A laser distance sensor spins at 300 rpm on a platform 58 mm in diameter, and needs a cover that keeps off fingers, fluff and stray light but leaves its view open. From the platform's top face and axis, the sensor's body is 37 mm wide and 14.7 mm high, and its two lenses look forward at heights of 9 and 10.2 mm, reaching 24 mm from the axis. Three 2.2 mm screws come up through the platform 22.4 mm from the axis, at both sides and the back. A guard that doesn't turn surrounds it all, 33.7 mm from the axis, with a roof that can sink to 19.9 mm; 50,000 covers a year are needed.

The roof above can sink to 19.9 mm, so the hood stops at 19.2 mm and never touches it. It is a cup of black polycarbonate with 1.6 mm walls, stiff for its weight and opaque to stray light.

The front opening is just under 40 mm wide and 15.8 mm high. It is wider than the sensor's body and has no pane to collect dust in front of the lenses. A step 0.5 mm proud runs round the lower wall and rises to frame the opening.

Three bosses hang from the roof to the platform, with pilot holes 17 mm deep for the screws, so nothing shows on top. They stand clear of the sensor's sides. The walls lean by 1.5°, and the mould's parting steps up round the opening, which saves a slide.

The part in CadQuery (millimetres):

```python
"""Lidar hood. Its origin is on the axis, 70.8 below the platform's top face; the opening faces -y."""

import cadquery as cq

RIB = 1.6
DRAFT = 0.6
LEAST_DRAFT = 0.55
BIG, SMALL = 2.9, 2.2  # thread-forming screws
PILOT = {BIG: 2.3, SMALL: 1.75}
BOSS = {BIG: 5.6, SMALL: 4.3}
DECK = 78
HOOD_D = 58
HOOD_TOP = 90
TABLE_Z = 70.8
HOOD_SCREWS = [(-22.4, 0), (22.4, 0), (0, 22.4)]


def discs(d, z0, z1, draft=DRAFT, points=((0, 0),)):
    """Round solids from z0 up to z1, narrowing toward z1 by the draft."""
    return (
        cq.Workplane("XY", origin=(0, 0, z0))
        .pushPoints(points)
        .circle(d / 2)
        .extrude(z1 - z0, taper=draft)
    )


def hood_window(more=0):
    foot, head, top = 19.8 + more, 19.4 + more, 86.6 + more
    outline = (
        cq.Sketch()
        .polygon([(-foot, TABLE_Z - 1), (foot, TABLE_Z - 1), (head, top), (-head, top), (-foot, TABLE_Z - 1)])
        .vertices()
        .fillet(0.8 + more)
    )
    return cq.Workplane("XZ", origin=(0, -12, 0)).placeSketch(outline).extrude(35 - 12)


hood = discs(HOOD_D, TABLE_Z, HOOD_TOP, 1.5).faces(">Z").edges().fillet(1.2)
step = discs(HOOD_D + 1, TABLE_Z, DECK + 1, 1.5)  # a step, which rises to frame the window
frame = discs(HOOD_D + 1, TABLE_Z, HOOD_TOP, 1.5).intersect(hood_window(1.4))

# Screw bosses, with a pilot hole 17 deep
bosses = discs(BOSS[SMALL], TABLE_Z, HOOD_TOP - RIB, -DRAFT, HOOD_SCREWS)
pilots = discs(PILOT[SMALL] + 0.05, TABLE_Z, TABLE_Z + 17, LEAST_DRAFT, HOOD_SCREWS)

result = (
    hood.union(step)
    .union(frame)
    .cut(discs(HOOD_D - 2 * RIB, TABLE_Z, HOOD_TOP - RIB, 1.5))
    .cut(hood_window())
    .union(bosses)
    .cut(pilots)
)
```
